This housing joins a welding robot's elbow drive to its forearm's roll drive. Datum: elbow axis; x forward, y left, z up.

- Elbow reducer, face y = -24: spigot 94 x 5, twelve M5 on 122, seal 42 x 7.
- Its motor, face y = -4: pilot 70, four M5 on 90.
- Roll reducer, axis z = 230: body 142, shoulder x = 112, nose 114, eight M5 on 128.
- Back plate, x = 37: M5 at radius 78 round the roll axis (±22.5°, 67.5°, 112.5°, ±157.5° from +y), and at y = -31.5, z = 78 and 110.
- Roll pulley at y = 30, z = 89: 54 clear.
- Harness, wall y = -38: hole 38 at x = 98, z = 128; M6 at x = 57, z = 113 and 139.
- Motor cap: inside radius 64, M4 at 180°, 222°, 263°.
- Front cover plate, on a slope: M4 at x = 143.7, z = 76.3 (y = -30 and 40) and at x = 110.6, z = 36.2 (y = -31).
- Left side: M8 lifting eye at x = 84, z = 80; zero plate, M4 at x = 56, z = 208 and 252; M8 plug at x = 90, z = 248.
- Elbow reducer's grease outlet: M8 plug in the disc's rim at x = -66, y = -13, z = -18.
- Peak torque 610 N m; low mass; 400 a year.

Two drives at right angles, 230 mm apart, need a hollow body with a passage for cables between them. Sand casting in A356 round one core gives that at 400 a year, and T6 treatment gives the strength for 610 N m.

The head is an octagon 158 mm across, which leaves about 7 mm of wall round the roll reducer's 143 mm room. A neck carries it down to a disc for the elbow reducer. The neck's right wall runs on along the disc's rim as a heel, and a rib inside ties the two together, since the peak torque crosses there.

At the 122 mm circle that torque is 610 / 0.061 = 10 kN. Twelve M5 of class 12.9 at 11 kN each hold 12 x 11 x 0.15 = 19.8 kN by friction. The roll reducer's threads are 14 mm deep because aluminium strips sooner than steel.

Seats are milled from both sides and the back. The pulley's room is milled into the neck's floor. A sloping window in front gives access to the cables and belt.

The model, in CadQuery:

```python
"""Elbow housing."""

import math
import cadquery as cq

ELBOW_OFFSET = 230
DRAFT = math.tan(math.radians(1.2))
SHELL = 3  # wall of the motor's cap
LEAD_IN = 0.5
BORED_TO, MILLED_PLAY = 100, 0.08  # a seat too large for the boring head is circled with an end mill, and is so much wider
STOCK = 3  # left on cast faces that are machined
PITCH = {3: 0.5, 4: 0.7, 5: 0.8, 6: 1, 8: 1.25, 10: 1.5, 12: 1.75, 16: 2}
TAP_DRILL = {3: 2.5, 4: 3.3, 5: 4.2, 6: 5, 8: 6.8, 10: 8.5, 12: 10.2, 16: 14}


def left(y, x=0, z=0):
    """A face that looks to +y; its spots are (x, -z)."""
    return cq.Plane((x, y, z), (1, 0, 0), (0, 1, 0))


def right(y, x=0, z=0):
    """A face that looks to -y; its spots are (x, z)."""
    return cq.Plane((x, y, z), (1, 0, 0), (0, -1, 0))


def ahead(x, y=0, z=0):
    """A face that looks to +x; its spots are (y, z)."""
    return cq.Plane((x, y, z), (0, 1, 0), (1, 0, 0))


def behind(x, y=0, z=0):
    """A face that looks to -x; its spots are (y, -z)."""
    return cq.Plane((x, y, z), (0, 1, 0), (-1, 0, 0))


def raised(plane, lift):
    """The plane, moved along its normal."""
    return cq.Plane(plane.origin + plane.zDir * lift, plane.xDir, plane.zDir)


def polar(r, angle):
    return r * math.cos(math.radians(angle)), r * math.sin(math.radians(angle))


def ring(pcd, count, start=0):
    return [polar(pcd / 2, start + 360 * k / count) for k in range(count)]


def turned(plane, profile, spots=((0, 0),)):
    """Round bodies about the plane's normal, from their (radius, height) outline."""
    body = cq.Workplane("XZ").polyline(profile).close().revolve(360, (0, 0, 0), (0, 1, 0)).val()
    return cq.Workplane(plane).newObject(
        [body.moved(cq.Location(plane) * cq.Location((u, v, 0))) for u, v in spots]
    )


def drilled(plane, spots, d, depth):
    return turned(plane, [(0, 0), (d / 2, 0), (d / 2, -depth), (0, -depth)], spots)


def tapped(plane, spots, m, depth, through=False):
    if through:
        return drilled(plane, spots, m, depth)
    r, core, floor = m / 2, TAP_DRILL[m] / 2, depth + 2 * PITCH[m]
    tip = floor + core * math.tan(math.radians(20))
    return turned(plane, [(0, 0), (r, 0), (r, -depth), (core, -depth), (core, -floor), (0, -tip)], spots)


def recess(plane, d, depth):
    return drilled(plane, [(0, 0)], d, depth)


def seat(plane, d, depth):
    r = (d + MILLED_PLAY * (d > BORED_TO)) / 2
    return turned(plane, [(0, 0), (r + LEAD_IN, 0), (r, -LEAD_IN), (r, -depth), (0, -depth)])


def blind(plane, d, depth, spots=((0, 0),)):
    r = d / 2
    return turned(plane, [(0, 0), (r, 0), (r, -depth), (0, -depth - r / math.tan(math.radians(59)))], spots)


def mark(plane):
    """A zero mark. Those on both sides of a joint are lined up to give its encoder the count of turns again"""
    return blind(plane, 2, 1)


def grease_port(plane, depth):
    """A passage and the thread of its plug."""
    return blind(plane, TAP_DRILL[8], depth), tapped(plane, [(0, 0)], 8, 12, True)


def block(x0, x1, y0, y1, z0, z1):
    return cq.Workplane("XY").box(x1 - x0, y1 - y0, z1 - z0, centered=False).translate((x0, y0, z0))


def prism(plane, corners, depth):
    return cq.Workplane(plane).polyline(corners).close().extrude(depth)


def oblong(u0, u1, v0, v1):
    return [(u0, v0), (u1, v0), (u1, v1), (u0, v1)]


def below(plane):
    """All the room under a plane."""
    return cq.Workplane(plane).rect(1000, 1000).extrude(-1000)


def hull(corners):
    """The faces of the convex body through corners, each as a point and the outward normal."""
    points = [cq.Vector(*corner) for corner in corners]
    faces = {}
    for i, a in enumerate(points):
        for j, b in enumerate(points[:i]):
            for c in points[:j]:
                normal = (b - a).cross(c - a)
                if normal.Length < 1e-6:
                    continue
                normal = normal.normalized()
                heights = [(p - a).dot(normal) for p in points]
                if min(heights) > -1e-6:
                    normal = normal * -1
                elif max(heights) > 1e-6:
                    continue
                faces[tuple(round(v, 6) for v in normal.toTuple())] = (a, normal)
    return list(faces.values())


def faceted(corners, radius, wall=0, parting=None):
    """A convex body through corners, with rounded edges and draft from the parting; with wall, the room inside it."""
    facets = []
    for at, normal in hull(corners):
        if parting is not None and abs(normal.dot(parting.zDir)) < DRAFT / 2:
            at = at - parting.zDir * (at - parting.origin).dot(parting.zDir)
            facets += [cq.Plane(at, normal=normal + parting.zDir * lean) for lean in (DRAFT, -DRAFT)]
        else:
            facets.append(cq.Plane(at, normal=normal))
    inset = max(radius, wall + 1) if radius else wall
    body = below(raised(facets[0], -inset))
    for facet in facets[1:]:
        body = body.intersect(below(raised(facet, -inset)))
    body = cq.Workplane(obj=body.solids().val())
    if radius:
        skins = body.shell(max(radius - wall, 1)).shells().vals()
        body = cq.Workplane(obj=cq.Solid.makeSolid(max(skins, key=lambda skin: skin.Area())))
    return body


def faced(body, plane, stock, parting):
    """Ends the body at a machined face; as cast, it has stock and draft there."""
    at = plane.origin - parting.zDir * (plane.origin - parting.origin).dot(parting.zDir)
    for lean in (DRAFT, -DRAFT):
        body = body.intersect(below(cq.Plane(at + plane.zDir * (1.5 * stock), normal=plane.zDir + parting.zDir * lean)))
    return body


def across(profile, *ys):
    """The corners of an (x, z) outline at each y."""
    return [(x, y, z) for y in ys for x, z in profile]


def upright(plan, *zs):
    """The corners of an (x, y) outline at each z."""
    return [(x, y, z) for z in zs for x, y in plan]


def octagon(half, flat):
    return [(half, -flat), (half, flat), (flat, half), (-flat, half), (-half, flat), (-half, -flat), (-flat, -half), (flat, -half)]


# AC servo motor 750 W 200 V 2.39 N m, 80 flange, with oil seal, 24 V brake and 17-bit encoder
SERVO_750 = dict(pcd=90, m=5, pilot=70)
# cycloidal reducer size 25N, 126:1, 245 N m, with main bearings and input gear
ELBOW_GEAR = dict(spigot=94, pcd=122, m=5, sleeve=28, wall=20)
SPIGOT_H = 5


def gear_seats(gear, face, seal_d):
    """What a housing needs for the reducer on its -y face: spigot seat, seal seat, passage and screw holes."""
    return (
        seat(face, gear["spigot"], SPIGOT_H),
        seat(raised(face, -SPIGOT_H), seal_d, 7),
        recess(raised(face, -SPIGOT_H - 7), gear["sleeve"] + 5, gear["wall"] - 15),
        tapped(face, ring(gear["pcd"], 12), gear["m"], 13),
    )


def motor_seats(servo, face):
    return seat(face, servo["pilot"], 4), tapped(face, ring(servo["pcd"], 4, 45), servo["m"], 2 * servo["m"])


ELBOW_FACE = right(-24)
ELBOW_MOTOR_FACE = left(ELBOW_GEAR["wall"] - 24)
ELBOW_PARTING = raised(ELBOW_MOTOR_FACE, STOCK)
ELBOW_BACK, ELBOW_FRONT, ELBOW_WALL, ELBOW_DISC = 37, 142, 7, 136
HEAD, HEAD_FLAT = 79, 32  # half widths of the octagon round the roll reducer
NECK_PROFILE, NECK_Y = [(10, 57), (100, 57), (147, 82), (147, 150), (140, 178), (10, 178)], (-38, 42, 70)
NECK_FLANK = [(10, 57), (100, 57), (123, 72), (123, 178), (10, 178)]
NECK_HEEL, NECK_RIB, NECK_RIB_END = oblong(12, 44, 50, 70), [(-45, 55), (-4, 55), (-4, 79), (-8, 85), (-45, 85)], 82
NECK_BAND, NECK_BAND_Z = [(62, 40), (145, 40), (145, 48), (124, 73), (62, 73)], (104, 130)
CHIN, BROW, BROW_Y = [(69, -57), (101, -42), (104, 25), (69, 50)], [(69.5, -10), (75, -10), (151, 82), (69.5, 101)], (-40, 78)
ELBOW_CLEARING = recess(right(-45), ELBOW_DISC + 1, 21)
ELBOW_SEATS = gear_seats(ELBOW_GEAR, ELBOW_FACE, 42)
ELBOW_MOTOR_SEATS = motor_seats(SERVO_750, ELBOW_MOTOR_FACE)
ELBOW_MOTOR_BED = prism(ELBOW_PARTING, octagon(41, 35), -STOCK).edges("|Y").fillet(8.5)
ROLL_D = 142
ROLL_NOSE = 114
ROLL_SEAT_X = 112
BACK = behind(ELBOW_BACK, 0, ELBOW_OFFSET)
BACK_FACED = [(-HEAD - 1, 70.6), (-0.7, 54)]  # (y, z) from which on the back is machined
ROLL_ROOM = recess(BACK, ROLL_D + 1, ROLL_SEAT_X - ELBOW_BACK)
ROLL_FACE = behind(ROLL_SEAT_X, 0, ELBOW_OFFSET)
ROLL_SEAT = seat(ROLL_FACE, ROLL_NOSE, ELBOW_FRONT - ROLL_SEAT_X + 1)
ROLL_TAPS = tapped(ROLL_FACE, ring(128, 8, 22.5), 5, 14)  # 12 of thread in the T6 casting strip at 18 kN, for a preload of 11
BACK_SPOTS = [polar(78, 157.5), polar(78, 202.5), (-31.5, 120), (-31.5, 152)]
FEEDER_SPOTS = [polar(78, angle) for angle in (22.5, -22.5, -67.5, -112.5)]
BACK_TAPS = tapped(BACK, BACK_SPOTS + FEEDER_SPOTS, 5, 12)
HARNESS_INLET = recess(right(NECK_Y[0], 98, 128), 38, 14)
CAP_CABLE_WAY = drilled(behind(62, 40, 10), [(0, 0)], 22, 17)
GUARD_FACE = raised(
    cq.Plane((BROW[2][0], 0, BROW[2][1]), (0, 1, 0), (BROW[2][1] - BROW[1][1], 0, BROW[1][0] - BROW[2][0])), -2
)
GUARD_L = 70
GUARD_WINDOW = oblong(-18, 56, -58, -28)
GUARD_TAPS = tapped(GUARD_FACE, [(-30, -9), (40, -9), (-31, -61)], 4, 7)
HEAD_PLUG_HOLE = tapped(left(HEAD, 90, ELBOW_OFFSET + 18), [(0, 0)], 8, 12, True)
HEAD_TAG_TAPS = tapped(left(HEAD, 56, ELBOW_OFFSET), [(0, 22), (0, -22)], 4, 12, True)
ELBOW_EYE_HOLE = tapped(left(BROW_Y[1], 84, 80), [(0, 0)], 8, 14, True)
ELBOW_VENT_ANGLE, ELBOW_VENT_R, ELBOW_VENT_Y = 195, 35, -13
VENT_X, VENT_Z = polar(1, ELBOW_VENT_ANGLE)
ELBOW_OUTLET = grease_port(
    cq.Plane(
        (VENT_X * (ELBOW_DISC / 2 + 0.5), ELBOW_VENT_Y, VENT_Z * (ELBOW_DISC / 2 + 0.5)),
        normal=(VENT_X, 0, VENT_Z),
    ),
    ELBOW_DISC / 2 - ELBOW_VENT_R + 1,
)
ELBOW_DRAIN = blind(
    raised(ELBOW_FACE, -SPIGOT_H),
    5,
    ELBOW_VENT_Y - ELBOW_FACE.origin.y - SPIGOT_H,
    [polar(ELBOW_VENT_R, ELBOW_VENT_ANGLE)],
)
HEAD_MARK = mark(cq.Plane((ELBOW_FRONT - 5, -67.8, ELBOW_OFFSET), normal=(14, -25, 0)))
CAP_R = 67
CAP_TAPER = 0.04
CAP_LIP = 13


def on_cap(angle, depth=0):
    """A plane on the round wall of the elbow cap."""
    x, z = polar(1, angle)
    r = CAP_R - 7 * CAP_TAPER
    return raised(cq.Plane((x * r, ELBOW_PARTING.origin.y + 7, z * r), normal=(x, CAP_TAPER, z)), -depth)


CAP_ANGLES = (180, 222, 263)
CAP_TAPS = [tapped(on_cap(angle, SHELL), [(0, 0)], 4, 10, True) for angle in CAP_ANGLES]
CHIN_HOLE = blind(cq.Plane((57, -11, -52.6), normal=(1, 0, -7)), 6, 4)


def elbow_skin():
    parting = ELBOW_PARTING
    head = [
        (x, y, z + ELBOW_OFFSET)
        for x, half, flat in ((10, HEAD, HEAD_FLAT), (117, HEAD, HEAD_FLAT), (ELBOW_FRONT, 65, 26))
        for y, z in octagon(half, flat)
    ]
    body = (
        faceted(head, 3, parting=parting)
        .union(faceted(across(NECK_PROFILE, *NECK_Y[:2]) + across(NECK_FLANK, NECK_Y[2]), 4, parting=parting))
        .union(faceted(upright(NECK_BAND, *NECK_BAND_Z), 0, parting=parting))
    )
    body = faced(body, BACK, STOCK, parting)

    disc_h = ELBOW_GEAR["wall"] + STOCK
    disc = turned(
        ELBOW_FACE,
        [(0, -disc_h), (ELBOW_DISC / 2 + 0.6, -disc_h), (ELBOW_DISC / 2, 0), (0, 0)],
    )
    r = CAP_R - SHELL - 0.1
    lip = turned(
        parting, [(54.5, 0), (r, 0), (r - CAP_LIP * CAP_TAPER, CAP_LIP), (55.5, CAP_LIP)]
    ).intersect(faceted(across(oblong(-80, 0, -80, 10), -20, 20), 0, parting=parting))
    return (
        body.union(faceted(across(CHIN, BROW_Y[0] - 1, BROW_Y[1] - 1), 3, parting=parting))
        .union(faceted(across(BROW, *BROW_Y), 3, parting=parting))
        .union(disc)
        .union(faceted(across([(20, -58), (76, -50), (76, 70), (44, 70), (20, 55)], -23, parting.origin.y), 0, parting=parting))
        .union(faceted(across(NECK_HEEL, NECK_Y[0], parting.origin.y), 0, parting=parting))
        .union(lip)
    )


def elbow_room():
    neck = across([(0, 63), (98, 63), (140, 90), (140, 152), (0, 152)], -25, 38)
    neck += across([(0, 63), (98, 63), (118, 77), (118, 152), (0, 152)], 62)
    window = (
        prism(raised(GUARD_FACE, -16), GUARD_WINDOW, 24)
        .edges(cq.selectors.ParallelDirSelector(GUARD_FACE.zDir))
        .fillet(6)
    )
    roll = turned(
        ahead(0, 0, ELBOW_OFFSET),
        [
            (0, 1),
            (ROLL_D / 2 - STOCK, 1),
            (ROLL_D / 2 - STOCK, ROLL_SEAT_X - STOCK),
            (ROLL_NOSE / 2 - STOCK, ROLL_SEAT_X - STOCK),
            (ROLL_NOSE / 2 - STOCK, ELBOW_FRONT + 3),
            (0, ELBOW_FRONT + 3),
        ],
    )
    return (
        faceted(neck, 5)
        .cut(prism(ahead(0), NECK_RIB, NECK_RIB_END))
        .union(block(0, 80, -24.5, 52, 140, ELBOW_OFFSET - 30))
        .union(faceted(across(CHIN, *BROW_Y), 12, ELBOW_WALL + 1))
        .union(faceted(across(BROW, *BROW_Y), 16, ELBOW_WALL + 5))
        .union(faceted(across([(79, 5), (95, 5), (96, 44), (82, 44)], -27, 62), 3))
        .union(faceted(across([(82, 31), (96, 31), (114, 60), (114, 72), (82, 72)], -26, 61), 3))
        .union(window)
        .union(roll)
    )


HARNESS_ANGLE_TAPS = tapped(right(NECK_Y[0]), [(57, 113), (57, 139)], 6, 14, True)
ROLL_MOTOR_AT = (30, -141)
ROLL_PULLEY_ROOM = recess(behind(ELBOW_BACK, ROLL_MOTOR_AT[0], ELBOW_OFFSET + ROLL_MOTOR_AT[1]), 54, 20)  # milled into the neck's floor, so pulley and belt run free when the motor slides 0.75 either way to tension the belt

part = elbow_skin().cut(elbow_room()).cut(prism(GUARD_FACE, oblong(-60, 100, -GUARD_L, 6), 5))
for y, z in BACK_FACED:
    part = part.cut(block(ELBOW_BACK - 6, ELBOW_BACK, y, HEAD + 1, z, ELBOW_OFFSET + HEAD + 1))
part = part.cut(ELBOW_MOTOR_BED)
for holes in (
    ELBOW_CLEARING,
    *ELBOW_SEATS,
    *ELBOW_MOTOR_SEATS,
    ROLL_ROOM,
    ROLL_SEAT,
    ROLL_PULLEY_ROOM,
    ROLL_TAPS,
    BACK_TAPS,
    HARNESS_INLET,
    HARNESS_ANGLE_TAPS,
    CAP_CABLE_WAY,
    *CAP_TAPS,
    GUARD_TAPS,
    HEAD_PLUG_HOLE,
    HEAD_TAG_TAPS,
    ELBOW_EYE_HOLE,
    *ELBOW_OUTLET,
    ELBOW_DRAIN,
    HEAD_MARK,
    CHIN_HOLE,
):
    part = part.cut(holes)

result = part
```
